Four identical posts hold a vacuum capacitor below its drive housing and leave a gap for access.

- Each stands between a copper plate, 3 mm thick, and a plastic flange, with 21 mm between their faces.
- An M4 screw enters from each end, 7 mm deep from the plate and 6.6 mm from the flange.
- The posts stand on a 46 mm square. The plate's edges come as near as 7.9 mm to a post's axis, and the post should not overhang them.
- Together they carry up to 1.4 kg and a drive torque of 0.6 N m about the middle of the square.
- It must be possible to hold a post still while its screws are tightened.
- Air, up to 110 °C.
- 8,000 a year.

Eight thousand simple posts a year call for bar that already has the right section. Hexagonal brass, 7 mm across flats, gives a spanner its hold without any milling. It is sawn, faced to 21 mm, drilled, tapped and nickel-plated.

The loads are small. The posts stand 32.5 mm from the centre, so 0.6 N m puts 0.6 / (4 × 0.0325) = 4.6 N sideways on each. Even as a cantilever of 21 mm that is about 3 MPa.

The M4 threads therefore set the size: 7 mm across flats leaves 1.5 mm of wall around them. Each thread is 9 mm deep, past the tip of either screw. One 3.3 mm core hole runs right through and serves both, leaving 3 mm untapped in the middle.

CAD program (CadQuery, mm):

```python
"""Post."""

import math

import cadquery as cq

PITCH = {2.5: 0.45, 3: 0.5, 4: 0.7, 5: 0.8, 6: 1}
POST_AF = 7
POST_L = 21
POST_THREAD = 9

result = (
    cq.Workplane("XY")
    .polygon(6, POST_AF / math.cos(math.pi / 6))
    .extrude(POST_L)
    .faces(">Z")
    .workplane()
    .hole(4 - PITCH[4])
    .faces("<Z")
    .workplane()
    .hole(4, POST_THREAD)
    .faces(">Z")
    .workplane()
    .hole(4, POST_THREAD)
)
```
